We need 200 floor plates a year, the base on which a warehouse robot's chassis is welded. The origin lies on the hall floor under the drive axle, x forward; the plate's top is at z = 35 mm, with 20 mm kept free below it. Skirts round it have end arcs of radius 741 and are 786 wide. Castors at (±570, ±305) sweep 97 mm circles and the front pair pushes up with 2 kN. Drive wheels of 150 diameter stand at x = 0, |y| = 282 to 327, and are drawn 38 inward for changing; outside |y| = 350 their belts dip below the plate's top back to x = -85. A camera looks down at the origin. A second 10 mm plate is welded on top from x = -106 to 646. Screwed down are a battery (M6 at -660, ±160), a tray (M5 at -590 and -420, ±249), a bracket (M5 at -680, ±90) and two small M4 units.

The outline is mostly holes and notches, so I laser-cut it from 10 mm S235, which welds well. It follows the skirts 8 mm inside them.

The wheel notches start at |y| = 240, which leaves 4 mm beside a wheel that is drawn inward. They are 144 mm long, against a wheel chord of 127 mm at the plate's top. A shallower notch behind each clears the belt. Castor holes are 110 mm and the camera's is 60 mm.

At the axle 480 - 60 = 420 mm of width is left. With the second plate it is 20 mm thick, and 2 kN x 570 mm gives 41 MPa. This plate alone would see about 163 MPa.

Under the nose the second plate closes the floor, so a 270 x 400 mm window here saves about 8 kg. Cut edges are broken by 0.3 mm on both faces, with the plate held by two 6.6 mm tooling holes. The equipment's threads are cut straight into the plate.

The model, in CadQuery:

```python
"""Floor."""

import cadquery as cq
import math

SIDES = (1, -1)  # left, right
CLEARANCE = {3: 3.4, 4: 4.5, 5: 5.5, 6: 6.6, 8: 9, 10: 11, 12: 13.5, 14: 15.5, 16: 17.5}
EDGE_BREAK = 0.3  # on cut edges that a hand meets
GROUND_CLEARANCE, FLOOR_T = 25, 10
FLOOR = GROUND_CLEARANCE + FLOOR_T  # top of the chassis floor
BASE_RADIUS, BASE_HALF, BASE_CORNER = 741, 393, 91  # both ends are arcs about the axle
BLEND = 12
FLOOR_INSET = 8
PLATE_ROUND = 6
FLOOR_TOOLING_HOLES = [(x, 0) for x in (-500, 200)]  # by these the floor is held while its edges are broken
CASTOR_AT = (570, 305)
CASTOR_WELL = 110
WHEEL_NOTCH = (72, 240)
BELT_NOTCH = (-125, 350)
DOUBLER_WINDOW = ((330, 600), (-200, 200))
TAIL_BRACKET_SCREWS = [(-680, 90), (-680, -90)]
FLOOR_WINDOW = 60
TRAY_SCREWS = [(x, s * 249) for x in (-590, -420) for s in SIDES]
BATTERY_SCREW = (-660, 160)
UNITS = {  # length, width, height and small plugs of each cased unit
    "Brake resistor": (150, 60, 30, 1), "Release unit": (80, 90, 90, 5),
}
EAR = 12
RESISTOR_AT, RELEASE_UNIT_AT = (-278, -130), (-457, 316)


def middle(span):
    return (span[0] + span[1]) / 2


def length(span):
    return span[1] - span[0]


def both_sides(points):
    return [(x, s * y) for s in SIDES for x, y in points]


def patch(xs, ys, radius):
    return (
        cq.Workplane("XY", origin=(middle(xs), middle(ys), GROUND_CLEARANCE))
        .rect(abs(length(xs)), abs(length(ys)))
        .extrude(FLOOR_T)
        .edges("|Z")
        .fillet(radius)
    )


def about(centre, size):
    return (centre - size / 2, centre + size / 2)


FAR = 2 * BASE_RADIUS
CASTORS = [(end * CASTOR_AT[0], side * CASTOR_AT[1]) for end in SIDES for side in SIDES]


def ears(name, at):
    """Where the screws of a cased unit that lies across the floor meet it."""
    return [(at[0], y) for y in about(at[1], UNITS[name][0] + EAR)]


def base_plate(inset):
    radius, half = BASE_RADIUS - inset, BASE_HALF - inset
    x = math.sqrt(radius**2 - half**2)
    return (
        cq.Workplane("XY", origin=(0, 0, GROUND_CLEARANCE))
        .moveTo(x, -half)
        .threePointArc((radius, 0), (x, half))
        .lineTo(-x, half)
        .threePointArc((-radius, 0), (-x, -half))
        .close()
        .extrude(FLOOR_T)
        .edges("|Z")
        .fillet(BASE_CORNER - inset)
    )


floor = (
    base_plate(FLOOR_INSET)
    .faces(">Z")
    .workplane(origin=(0, 0, FLOOR))
    .pushPoints([(0, 0)])
    .hole(FLOOR_WINDOW)
    .pushPoints(CASTORS)
    .hole(CASTOR_WELL)
)
for side in SIDES:
    floor = floor.cut(patch((-WHEEL_NOTCH[0], WHEEL_NOTCH[0]), (side * WHEEL_NOTCH[1], side * FAR), PLATE_ROUND))
    floor = floor.cut(patch((BELT_NOTCH[0], 0), (side * BELT_NOTCH[1], side * FAR), PLATE_ROUND))
floor = floor.cut(patch(*DOUBLER_WINDOW, 2 * BLEND))

floor = floor.faces("|Z").edges().chamfer(EDGE_BREAK)

floor = (
    floor.faces(">Z")
    .workplane(origin=(0, 0, FLOOR))
    .pushPoints(both_sides([BATTERY_SCREW]))
    .hole(6)
    .pushPoints(TRAY_SCREWS + TAIL_BRACKET_SCREWS)
    .hole(5)
    .pushPoints(ears("Brake resistor", RESISTOR_AT) + ears("Release unit", RELEASE_UNIT_AT))
    .hole(4)
    .pushPoints(FLOOR_TOOLING_HOLES)
    .hole(CLEARANCE[6])
)

result = floor
```
